A dredging robot's track runs round a front idler wheel, carried between two legs that slide fore and aft in the track frame. Design one leg. Datum: the idler's axis and the track's centre plane.

- The axle ends in a spigot 22 in diameter and 8 long, starting 41 mm from the centre plane. Wheel and axle go in together from the front.
- Behind, the leg joins a cross plate whose front face is 138 aft, from 13 below to 55 above the axis.
- A recoil spring pushes that plate forward on a line 12 above the axis.
- A guide block, 80 × 30, is joined to the leg's outer face at the axis. It runs in a slot 31.5 high in the frame wall, open to the front, and holds the leg level.
- The frame wall is 50 from the centre plane.
- A roller of 90 diameter lies 190 aft and 61 below. The leg slides up to 35 aft over it.
- A jammed track presses the spigot aft with 8.7 kN.
- Mud and water; 160 a year.

The load always presses the axle aft, so a slot open to the front can hold it: 22.3 wide, with its round end at the axis. The wheel drops in without dismantling the leg, and the spigot bears on 22 × 8 mm, 50 MPa.

The leg is laser-cut from 8 mm S235 and welded to the cross plate and guide block. That thickness leaves 1 mm to the frame wall. The guide block has only 0.75 mm above and below it in the wall's slot, so fillet welds along it would foul the wall. The block's designer is therefore asked for a bevel of 4 mm at 45° on its upper and lower edges against the leg, along the rear 28 mm, which lie behind the axle's slot. The welds fill these bevels and are ground flush. The leg's face is flat there and reaches 10 mm past the block above and below, which leaves room to lay them. The leg is 50 deep and steps up 12 over its last 43 mm, so that it ends on the spring's line. This also lifts its lower rear corner to 13 below the axis, 3 mm over the roller's top when it slides back.

The 12 mm offset bends the leg with 8.7 kN × 12 = 105 N m. On a section of 50 × 8 that is 31 MPa, plus 22 of compression. The front corners are rounded 4, which leads the spigot in.

CAD program (CadQuery, mm):

```python
"""Fork leg."""

import cadquery as cq

PLATE = 8
LINK = 72
LINKS = 27
TEETH = 10
LUG_R = 134
WHEEL_BASE = (LINKS - TEETH) * LINK / 2
SPROCKET_X, AXLE_Z = -292, LUG_R
IDLER_X = SPROCKET_X + WHEEL_BASE
AXLE_STUB = 22
FORK_H = 50
FORK_BACK = 166
FORK_T = 16
FORK_KNEE = 95
SPRING_Z = 146


def make_fork_leg():
    """It rises aft to the spring's axis; the track presses the axle into its open slot.

    Drawn about the idler's axis, X forward and Y up; Z = 0 is the face toward the wheel, 41 from the track's centre plane.
    """
    rear, half, rise = FORK_BACK + FORK_T - IDLER_X, FORK_H / 2, SPRING_Z - AXLE_Z
    slot_h = AXLE_STUB + 0.3
    return (
        cq.Workplane("XY")
        .polyline([(half, -half), (half, half), (-FORK_KNEE, half), (rear, rise + half), (rear, rise - half), (-FORK_KNEE, -half)])
        .close()
        .extrude(PLATE)
        .moveTo(half, 0)
        .slot2D(FORK_H + slot_h, slot_h)
        .cutBlind(PLATE)
        .edges("|Z")
        .edges(">X")
        .fillet(4)
    )


result = make_fork_leg()
```
